Inside a marine sensor, a wall must keep the damp wiring room apart from the sensor room. It sits between two extruded bodies whose faces are 8 mm apart; its front face is the datum.

Both bodies are 58 mm square outside and have a 52 mm square hollow, its corners cut by 5.5 mm radius bosses on a 48 mm square, with 3 mm blends to the walls. Ribs of 2.2 mm radius, with 1.5 mm root fillets, hold 2 mm pins at (16, ±23.8), 3 mm deep in the wall. M4 tie screws pass on the 48 mm square. A 1.8 mm cord seals each face, centred 1 mm outside the hollow.

On the rear:
- a terminal board, underside at 9.5 mm, with M3 screws at (8, ±19) and at least 6 mm free below it;
- an earth post with a 6.5 mm long M5 stud at (-12, -20), also seated at 9.5 mm;
- a gland locknut, 27 mm over its corners, centred 22 mm behind the datum on the -x wall.

A 9.9 x 4.5 mm plug must pass at (15, 5.5); a slit grommet made for a 2 mm wall then goes round its wires. 300 a year.

This wall seals, locates two bodies and carries the wiring. I mill it from 6061 and anodise it, but leave the earth post's seat and the pin holes bare.

Each face has a 1.5 mm spigot with 0.3 mm of play in the hollow, relieved at the ribs, and a groove 2.6 x 1.4 that squeezes the cord by 22%.

A well, 48.6 x 30, is cut from the rear down to a 2 mm web. It gives 9 mm below the terminal board and leaves a ledge on each side, at 9.5 mm. The ledges take the board's screws and the earth post.

The plug measures 10.9 mm over its corners, so the hole in the web is 12 mm. It is the only opening between the rooms, and the grommet can be sealed there. Pin holes and threads are all blind; the M5 hole's point still leaves 0.8 mm of metal.

The locknut's corners reach 0.5 mm from the rear face, so a 14 mm wide slot is cut through the rear spigot.

The model, in build123d:

```python
"""Partition."""

import math
from build123d import *

PLATE_W, PLATE_BEVEL = 60, 4
BODY_W = 58
BODY_EDGE_R = 1
PARTITION_T = 8
EDGE_BREAK = 0.3
LEAD_IN = 0.5
PITCH = {3: 0.5, 4: 0.7, 5: 0.8}
CLEAR = {3: 3.4, 4: 4.5}
DRILL_POINT = 0.3  # of the diameter, at 118 degrees
WALL, BOSS_R, BOSS_BLEND, TIE_SQUARE = 3, 5.5, 3, 48
SPIGOT_H, SPIGOT_PLAY, NUT_RELIEF_W = 1.5, 0.3, 14
GROOVE_W = 2.6
GROOVE_DEPTH = 1.4
WINDOW_W = 48.6
WELL_W = 30
WELL_R = 6
WEB_T = 2
TIE_HOLES = [(u * TIE_SQUARE / 2, v * TIE_SQUARE / 2) for u, v in ((1, 1), (-1, 1), (-1, -1), (1, -1))]
JOINT_PIN_D = 2
PARTITION_PIN_DEPTH = 3
JOINT_PINS = [(16, side * 23.8) for side in (1, -1)]
RIB_RELIEF_FROM, RIB_RELIEF_R = (12, 17), 5
M3_THREAD = 6
M3_DRILLED = 7
LEDGE_HOLES = [(8, side * 19) for side in (1, -1)]
GROMMET_AT = (15, 5.5)
GROMMET_HOLE = 12
EARTH_AT = (-12, -20)
M5_THREAD = 7.7
M5_DRILLED = 8.9
ON_BASE = (Align.CENTER, Align.CENTER, Align.MIN)


def bevelled_square(width=PLATE_W, bevel=PLATE_BEVEL):
    with BuildSketch() as square:
        Rectangle(width, width)
        chamfer(square.vertices(), bevel)
        fillet(square.vertices(), BODY_EDGE_R)
    return square.sketch


def chamber(grow=0.0):
    """The profile's hollow, which passes inside the four screw bosses. Spigots, grooves and gaskets run parallel to it."""
    boss, inset = Vector(*TIE_HOLES[0]), BODY_W / 2 - WALL - BOSS_BLEND
    blend = Vector(boss.X - math.sqrt((BOSS_R + BOSS_BLEND) ** 2 - (boss.Y - inset) ** 2), inset)
    radius = BOSS_BLEND + grow
    wall, touch = blend + Vector(0, radius), blend + (boss - blend).normalized() * radius
    corner = [Vector(wall.Y, -wall.X), Vector(wall.Y, wall.X), Vector(touch.Y, touch.X), touch, wall]
    with BuildSketch() as hollow:
        with BuildLine():
            for turn in range(0, 360, 90):
                a, b, c, d, e = (point.rotate(Axis.Z, turn) for point in corner)
                Line(a, b)
                RadiusArc(b, c, -radius)
                RadiusArc(c, d, BOSS_R - grow)
                RadiusArc(d, e, -radius)
        make_face()
    return hollow.sketch


def gasket_groove():
    with BuildSketch() as groove:
        add(chamber(GROOVE_W - SPIGOT_PLAY))
        add(chamber(-SPIGOT_PLAY), mode=Mode.SUBTRACT)
    return groove.sketch


def rib_reliefs():
    """The two corners of a spigot that give way to the ribs."""
    with BuildSketch() as reliefs:
        with Locations(RIB_RELIEF_FROM):
            RectangleRounded(PLATE_W / 2, PLATE_W / 2, RIB_RELIEF_R, align=Align.MIN)
        mirror(about=Plane.XZ)
    return reliefs.sketch


def half_section(*corners):
    """Half the section of a round piece about Z, from (diameter, z) corners."""
    with BuildSketch(Plane.XZ) as section:
        with BuildLine():
            Polyline(*[(d / 2, z) for d, z in corners], close=True)
        make_face()
    return section.sketch


def blind_hole(size, depth, drill, drilled):
    """A tapped or reamed hole below z = 0, with its chamfer and the drilled hole under it."""
    with BuildPart() as hole:
        revolve(half_section((0, 0), (size + 2 * EDGE_BREAK, 0), (size, -EDGE_BREAK), (size, -depth), (drill, -depth),
                             (drill, -drilled), (0, -drilled - DRILL_POINT * drill)), Axis.Z)
    return hole.part


def pin_holes(depth):
    """A joint's two drilled holes for spring pins, below z = 0."""
    d = JOINT_PIN_D
    with BuildPart() as hole:
        revolve(half_section((0, 0), (d + 2 * EDGE_BREAK, 0), (d, -EDGE_BREAK), (d, -depth), (0, -depth - DRILL_POINT * d)), Axis.Z)
    with BuildPart() as holes:
        with Locations(*JOINT_PINS):
            add(hole.part)
    return holes.part


def both_ends(length):
    """The planes at z = 0 and z = length, both facing out."""
    return Plane.XY.rotated((180, 0, 0)), Plane.XY.offset(length)


def end_face(piece, end):
    """The front (0) or rear (-1) face of a piece in the making."""
    return piece.faces().filter_by(Plane.XY).sort_by(Axis.Z)[end]


M3_HOLE = blind_hole(3, M3_THREAD, 3 - PITCH[3], M3_DRILLED)
M5_HOLE = blind_hole(5, M5_THREAD, 5 - PITCH[5], M5_DRILLED)
PARTITION_PIN_HOLES = pin_holes(PARTITION_PIN_DEPTH)

with BuildPart() as partition:
    extrude(bevelled_square(), PARTITION_T)
    chamfer(end_face(partition, 0).edges() + end_face(partition, -1).edges(), EDGE_BREAK)
    with BuildSketch(Plane.XY.offset(-SPIGOT_H), Plane.XY.offset(PARTITION_T)):
        add(chamber(-SPIGOT_PLAY))
    extrude(amount=SPIGOT_H)
    chamfer(end_face(partition, 0).edges() + end_face(partition, -1).edges(), LEAD_IN)
    with BuildSketch(Plane.XY, Plane.XY.offset(PARTITION_T - GROOVE_DEPTH)):
        add(gasket_groove())
    extrude(amount=GROOVE_DEPTH, mode=Mode.SUBTRACT)
    with BuildSketch(Plane.XY.offset(WEB_T - SPIGOT_H)):  # the well leaves two ledges for the terminal board
        RectangleRounded(WINDOW_W, WELL_W, WELL_R)
    extrude(amount=PARTITION_T + 2 * SPIGOT_H, mode=Mode.SUBTRACT)
    with BuildSketch(Plane.XY.offset(-SPIGOT_H), Plane.XY.offset(PARTITION_T)):
        add(rib_reliefs())
    extrude(amount=SPIGOT_H, mode=Mode.SUBTRACT)
    with Locations(*both_ends(PARTITION_T)):  # blind, so that the wall stays tight
        add(PARTITION_PIN_HOLES, mode=Mode.SUBTRACT)
    with Locations(Plane.YX), Locations(*TIE_HOLES):
        CounterSinkHole(CLEAR[4] / 2, CLEAR[4] / 2 + EDGE_BREAK, PARTITION_T, 90)
    with Locations((0, 0, PARTITION_T)):  # room for the corners of the gland's locknut
        Box(PLATE_W, NUT_RELIEF_W, SPIGOT_H, align=ON_BASE, mode=Mode.SUBTRACT)
    with Locations(GROMMET_AT):
        Hole(GROMMET_HOLE / 2)
    with Locations((0, 0, PARTITION_T + SPIGOT_H)):
        with Locations(*LEDGE_HOLES):
            add(M3_HOLE, mode=Mode.SUBTRACT)
        with Locations(EARTH_AT):
            add(M5_HOLE, mode=Mode.SUBTRACT)

result = partition.part
```
